Design the plunger of a spring-shut clamp. It slides 8 mm and turns 90° in a block with a 14 mm bore below and a 22 mm bore above. Heights are from the hook axle's centre.

- Hook axle: 8 mm end, pressed in square to the plunger. Its rollers carry 200 N, 23.5 mm to one side.
- A coil spring of 21 mm outside and 16.4 mm bore lies in the upper bore. It must push the plunger up from z 52.85, with 200 to 243 N.
- A 10 mm cylinder rod pushes down on the top, at z 64.85, with up to 344 N.
- A lever with an 8 mm round bolt enters at z 58.85, at 90° to the hook. Its inner end rests on the plunger's axis, and slides in 4.5 mm from there against a spring 8.5 mm long. An M3 screw from the top, 3 mm off centre toward the lever, runs in the bolt's slot and keeps it.

Wet, dusty site. 100 a year.

Two bores and a spring between them call for a stepped rod: a 13.95 mm shank that passes through the spring, and a 21.95 mm head, 12 mm high, that the spring lifts. Both run with 0.05 mm play, so head and shank share the hook's tipping load. Stainless 303, because it must keep sliding when wet; it is turned on a centre.

The weak section is the shank at the 8 mm axle hole. There 200 × 23.5 = 4.7 N m gives about 80 MPa, a third of yield. The shank runs 7 mm past the axle's centre, which leaves 3 mm below the hole, or 1 mm over the turning centre. That centre hole is a small one of 60°, 2.1 mm across, with a 1 mm pilot and 2 mm deep in all. At 4 mm across it would be 3.5 mm deep and break into the axle hole. A plain 90° cone of that width would be only 2 mm deep, but a 60° lathe centre would bear on its tip alone.

The lever's hole is blind and ends 8.5 mm past the axis, so its floor seats the lever's spring. The M3 thread enters from the top face. Both cross holes are reamed, one for a press fit and one for sliding.

The part in build123d (millimetres):

```python
"""Short plunger."""

from build123d import *

REAR = Vector(1, 0, 0)
AHEAD = Vector(0, 1, 0)
UP = Vector(0, 0, 1)
LOW = (Align.CENTER, Align.CENTER, Align.MIN)
HIGH = (Align.CENTER, Align.CENTER, Align.MAX)
PITCH = {3: 0.5, 4: 0.7, 5: 0.8, 6: 1, 8: 1.25, 10: 1.5, 12: 1.5}
BEARINGS = {"6800": (10, 19, 5, 12.9), "688": (8, 16, 5, 10.6), "696": (6, 15, 5, 8.9), "683": (3, 7, 3, 4.3)}
PIPE_R = 457.2
TUBE = 25.4
RAIL_T = 6
RAIL_IN = PIPE_R + TUBE + 0.15
RAIL_OUT = RAIL_IN + RAIL_T
BAND_T = 7
ROLLER_SEAT = RAIL_OUT + BAND_T - 2.65  # radius on which the machine's grooved wheels run, not the hook's rollers
IDLER_R = 14
BLOCK_TOP = 36
PLUNGER_D = 14
PLUNGER_TAIL = 7
PLUNGER_HEAD = 12
PLUNGER_SUNK = 3
PLUNGER_PLAY = 0.05
SPRING_BORE = 22
AXLE_FIT_D = 8
HOOK_R = RAIL_IN - BEARINGS["696"][1] / 2
BOLT_D = 8
KEEPER_AT = 3
KEEPER_DEEP = 14
LEVER_FITTED = 8.5


def frame(origin, z_dir, x_dir=None):
    return Plane(origin=origin, z_dir=z_dir, x_dir=x_dir).location


def drill(points, out, d, depth):
    """Holes into the face that looks toward out."""
    with Locations(*[frame(p, out) for p in points]):
        Cylinder(d / 2, depth, align=HIGH, mode=Mode.SUBTRACT)


def tap(points, out, size, depth):
    """Blind threads, drilled three pitches deeper. A thread that goes through is drawn by drill."""
    drill(points, out, size, depth)
    drill(points, out, size - PITCH[size], depth + 3 * PITCH[size])


def outline(points, radius=0):
    with BuildSketch(mode=Mode.PRIVATE) as sketch:
        Polygon(*points, align=None)
        if radius:
            fillet(sketch.vertices(), radius)
    return sketch.sketch


def turn(profile, arc=360):
    """Revolves (radius, z) corners about z."""
    revolve(Plane.XZ * outline(profile), Axis.Z, arc)


SLIM_AXIS_R = ROLLER_SEAT + IDLER_R


def plunger_top(axis_r):
    return BLOCK_TOP - PLUNGER_SUNK + axis_r - HOOK_R


axis_r = SLIM_AXIS_R

r, head, top = (PLUNGER_D - PLUNGER_PLAY) / 2, (SPRING_BORE - PLUNGER_PLAY) / 2, plunger_top(axis_r)
with BuildPart() as rod:
    turn([(0, -PLUNGER_TAIL), (r - 0.5, -PLUNGER_TAIL), (r, 0.5 - PLUNGER_TAIL), (r, top - PLUNGER_HEAD), (head, top - PLUNGER_HEAD),
          (head, top - 0.5), (head - 0.5, top), (0, top)])
    with Locations((0, 0, -PLUNGER_TAIL)):
        Cone(1.05, 0, 1.82, align=LOW, mode=Mode.SUBTRACT)  # its centre hole, of 60 degrees
        Cylinder(0.5, 2, align=LOW, mode=Mode.SUBTRACT)  # and the pilot, which clears the lathe centre's tip
    drill([(PLUNGER_D, 0, 0)], REAR, AXLE_FIT_D, 2 * PLUNGER_D)
    drill([(0, head, top - PLUNGER_HEAD / 2)], AHEAD, BOLT_D, head + LEVER_FITTED)
    tap([(0, KEEPER_AT, top)], UP, 3, KEEPER_DEEP)

result = rod.part
```
